Two battery modules stand one behind the other, and a removable conductor has to put them in series. Taking it off halves the voltage for service, so it must come away with a spanner.

It lies flat on two level contact strips, each 25 mm wide and held by an M6 bolt. The bolts are 56 mm apart, and the modules' positions can change that by 1.5 mm either way. Washers 12 mm across sit on top.

The current is 100 A continuously, in warm air inside a closed case. An earthed steel wall runs parallel to the line of the bolts, 17.8 mm from it. Keep live metal at least 3 mm away from that wall.

Yearly need: 3,000.

Both contacts are level, so a flat bar is enough. I cut it by laser from 3 mm ETP copper and tin it to keep the contact faces sound through repeated removal.

It is 80 mm long and 20 mm wide, 12 mm past each bolt's centre. The full section is 60 mm². Beside a bolt hole it falls to 13.4 x 3 = 40 mm², where 100 A gives 2.5 A/mm². Over 56 mm the bar loses less than 0.2 W, so warm air is no concern.

The holes are slots 6.6 mm wide and 8.1 mm long. Together they allow about 2 mm either way, more than the 1.5 mm the modules need, so the bar never pulls on its contacts. The edge stays 7.8 mm from the wall. The corners are rounded to 3 mm.

CAD program (OpenSCAD, mm):

```openscad
// Bridge.

$fn = 96;

CLEAR_6 = 6.6;
// copper links
BAR_W = 20;
BAR_T = 3;
BAR_END = 12;
BAR_CORNER = 3;
LINK_SLOT = 3;  // added to the holes of a link that joins two sub-assemblies
POLE_Y = 61.5;
MODULE_YS = [163, 342];  // middles of the two modules, from the front of the case
TAB_YS = [MODULE_YS[0] + POLE_Y, MODULE_YS[1] - POLE_Y];

centres = TAB_YS[1] - TAB_YS[0];

module rounded_rectangle(length, width, r) {
    offset(r = r)
        square([length - 2 * r, width - 2 * r], center = true);
}

module slot(centre_distance, d) {
    hull()
        for (x = [-1, 1] * centre_distance / 2)
            translate([x, 0])
                circle(d = d);
}

module bridge() {
    linear_extrude(height = BAR_T)
        difference() {
            rounded_rectangle(centres + 2 * BAR_END, BAR_W, BAR_CORNER);
            for (x = [-1, 1] * centres / 2)
                translate([x, 0])
                    slot(LINK_SLOT / 2, CLEAR_6);
        }
}

bridge();
```
